We need the rotor of a turbomolecular pump: 250 l/s of nitrogen wanted, 0.5 mbar behind it, 3,000 a year. It turns at 60,000 rpm, anticlockwise seen from the inlet, in a 100.2 mm bore. Heights are over the shaft's 17.4 mm collar, on which it stands. The shaft is 12.035 mm thick for 24.5 mm; an M6 stud above it is threaded from 39.5 to 48 mm for a nut on a 14 mm washer. Grooved drag stators, bore 52 mm, have faces at 2.3 and 6.9, 9.6 and 14.2, 16.9 and 21.5 mm. Bladed stator halves enter from the side, undersides at 25.95, 32.15, 38.35 and 44.55 mm (1.7 high, bore 60) and at 50.75, 59.25 and 67.75 mm (3.1 high, bore 46). The inlet screen starts at 78.6 mm. Balance each of two planes to 0.13 g mm.

Balance decides the build. A separate plain disc of π × 47² × 2 × 0.0028 = 39 g would use up 0.13 g mm by settling 3.3 µm off centre. The rotor is therefore one 7075-T6 forging, turned, then bladed on five axes. Two planes of eight M3 holes take balance screws.

At 0.5 mbar the free path is about 0.13 mm, too short for blades. Three plain 2 mm discs therefore run at the exhaust end, 0.3 mm under the grooved faces. Over them stand eight rows of 0.5 mm blades: 40 at 45° at the inlet for speed, then 32 a row at 40, 30 and 22°, and four rows at 16° for compression. The 99 mm tips clear the bore by 0.6 mm. I estimate 210 to 220 l/s without the screen, so the 250 are missed. The longest blades load their roots with 2,800 × 6,283² × (0.0495² − 0.026²) / 2 = 98 MPa.

A groove 14 mm deep round the nose keeps the discs' pull off the lowest 14 mm of the shrink fit; the 10.5 mm above still feel it. The 30 mm cavity admits the nut and saves weight.

The part in FreeCAD (millimetres):

```python
"""Rotor. Its foot, which stands on the shaft's collar, is at z = -0.95: a height over the collar is z + 0.95."""

import math
import FreeCAD as App
import Part
from FreeCAD import Vector

M6_CLEAR = 6.6
ROTOR_SEAT_R = 6
ROTOR_SEAT_L = 26
NOSE_R, NOSE_L, NOSE_GROOVE = 9, 14, 6  # the groove keeps the discs' pull off the nose, which stays tight on the shaft at speed
DRAG_STAGES = 3
DRAG_H = 7.3
HUB_R = 22
DISC_R = 47
DISC_T = 2
GAP_OVER = 0.3
GAP_UNDER = 0.4
DRAG_RIM = (GAP_UNDER + DISC_T + GAP_OVER) / 2
DISC_TOPS = [i * DRAG_H + DRAG_RIM - GAP_OVER for i in range(DRAG_STAGES)]
ROTOR_FOOT = DISC_TOPS[0] - DISC_T
TIP_R, BLADE_T, BLADE_EDGE, BLADE_GAP = 49.5, 0.5, 0.2, 0.9  # at 60,000 rpm, 310 m/s at the tips and 100 MPa at the roots
INLET_ROW, HUB_RING_R, CAVITY_R, CAVITY_H = (3.5, 26, 45, 40), 21, 15, 36  # a row: height, root radius, blade angle, blades
BLADES = 32  # in each row under the inlet row
ROWS = [(*row, BLADES) for row in [(2.7, 39.5, 16)] * 4 + [(2.7, 36, 22), (3.5, 32.5, 30), (3.5, 29, 40)]] + [INLET_ROW]
LOWER_STATOR = (30, 36, 32, 21)
LOWER_STAGES, UPPER_STAGES = 4, 3
SHEET = 0.3
FOOT_SPACER = 3.1
LOW_SPACER = 5.9
HIGH_SPACER = 8.2
SPACERS = [FOOT_SPACER] + [LOW_SPACER] * LOWER_STAGES + [HIGH_SPACER] * (UPPER_STAGES - 1) + [LOW_SPACER]
SPACER_Z = [DRAG_STAGES * DRAG_H]
for h in SPACERS[:-1]:
    SPACER_Z.append(SPACER_Z[-1] + h + SHEET)
STATOR_Z = [z - SHEET for z in SPACER_Z[1:]]
ROTOR_TOP = 74.5
ROW_TOPS = [z - BLADE_GAP for z in STATOR_Z] + [ROTOR_TOP]
BALANCE_Z, BALANCE_ANGLES, BALANCE_HOLE = (DISC_TOPS[-1] + 2.8, ROW_TOPS[-2] + 2.5), range(0, 360, 45), (2.5, 5.5, 3, 4.5)  # two planes of M3 holes

ORIGIN = Vector(0, 0, 0)
X, Y, Z = Vector(1, 0, 0), Vector(0, 1, 0), Vector(0, 0, 1)


def slope(run, angle):
    return run * math.tan(math.radians(angle))


def turned(outline):
    points = [Vector(r, 0, z) for r, z in outline]
    return Part.Face(Part.makePolygon(points + points[:1])).revolve(ORIGIN, Z, 360)


def drilled(d, depth, thread, thread_depth):
    """The room of a tapped hole, from z = 0 down."""
    return turned([(0, 0.1), (0, -depth - slope(d / 2, 20)), (d / 2, -depth),
                   (d / 2, -thread_depth), (thread / 2, -thread_depth), (thread / 2, 0.1)])


def facing(angle, r, z):
    """A place at radius r whose z axis points outward."""
    return App.Placement(ORIGIN, App.Rotation(Z, angle)) * App.Placement(Vector(r, 0, z), App.Rotation(Y, 90))


def rotor_grooves():
    """Floor radius, bottom and top of each groove between two discs."""
    tops = [top - DISC_T for top in DISC_TOPS[1:]] + [top - row[0] for top, row in zip(ROW_TOPS, ROWS)]
    return list(zip([HUB_R] * DRAG_STAGES + [LOWER_STATOR[0] - 1] * LOWER_STAGES + [HUB_R] * UPPER_STAGES, DISC_TOPS + ROW_TOPS, tops))


def blade_chord(height, angle):
    return (height + BLADE_T / math.cos(math.radians(angle)) - 2 * BLADE_EDGE) / math.tan(math.radians(angle))


def blade_row(height, root, angle, count):
    """The top edges, at z = 0, lead: the rotor turns anticlockwise seen from the inlet."""
    end = blade_chord(height, angle) / 2
    flat = (height - BLADE_T / math.cos(math.radians(angle))) / 2 / math.tan(math.radians(angle))  # where the slanted sides meet the top and bottom
    section = [(end, 0), (flat, 0), (-end, BLADE_EDGE - height), (-end, -height), (-flat, -height), (end, -BLADE_EDGE)]
    points = [Vector(root - 1, y, z) for y, z in section]
    blade = Part.Face(Part.makePolygon(points + points[:1])).extrude(Vector(TIP_R, 0, 0))
    tips = Part.makeCylinder(TIP_R, 4 * height, Vector(0, 0, -2 * height))
    tips.rotate(ORIGIN, Z, 180)
    blade = blade.common(tips).Solids[0]
    return [blade.rotated(ORIGIN, Z, i * 360 / count) for i in range(count)]


rims = [DISC_R] * DRAG_STAGES + [row[1] for row in ROWS]
outline = [(0, ROTOR_FOOT), (DISC_R, ROTOR_FOOT)]
for (floor, bottom, top), below, above in zip(rotor_grooves(), rims, rims[1:]):
    outline += [(below, bottom), (floor, bottom), (floor, top), (above, top)]
outline += [(rims[-1], ROTOR_TOP), (HUB_RING_R, ROTOR_TOP), (HUB_RING_R, ROTOR_TOP + 1), (CAVITY_R + 1, ROTOR_TOP + 1),
            (CAVITY_R, ROTOR_TOP), (CAVITY_R, ROTOR_TOP - CAVITY_H), (0, ROTOR_TOP - CAVITY_H)]
part = turned(outline)

# round-ended groove about the nose
groove_end = ROTOR_FOOT + NOSE_L - NOSE_GROOVE / 2
inner = Vector(NOSE_R, 0, groove_end)
outer = Vector(NOSE_R + NOSE_GROOVE, 0, groove_end)
arc = Part.Arc(inner, Vector(NOSE_R + NOSE_GROOVE / 2, 0, ROTOR_FOOT + NOSE_L), outer).toShape()
sides = Part.makePolygon([outer, Vector(outer.x, 0, ROTOR_FOOT - 1), Vector(inner.x, 0, ROTOR_FOOT - 1), inner])
part = part.cut(Part.Face(Part.Wire([arc] + sides.Edges)).revolve(ORIGIN, Z, 360))

balance_hole = drilled(*BALANCE_HOLE)
part = part.cut([balance_hole.transformed(facing(a, HUB_R, z).toMatrix()) for z in BALANCE_Z for a in BALANCE_ANGLES])

seat = drilled(2 * ROTOR_SEAT_R - 0.3, ROTOR_SEAT_L + 2, 2 * ROTOR_SEAT_R, ROTOR_SEAT_L + 1)
part = part.cut(seat.transformed(App.Placement(Vector(0, 0, ROTOR_FOOT), App.Rotation(X, 180)).toMatrix()))
part = part.cut(Part.makeCylinder(M6_CLEAR / 2, ROTOR_TOP - ROTOR_FOOT, Vector(0, 0, ROTOR_FOOT)))

blades = [blade.translated(Vector(0, 0, top)) for top, row in zip(ROW_TOPS, ROWS) for blade in blade_row(*row)]
result = part.fuse(blades).removeSplitter()
Part.show(result)
```
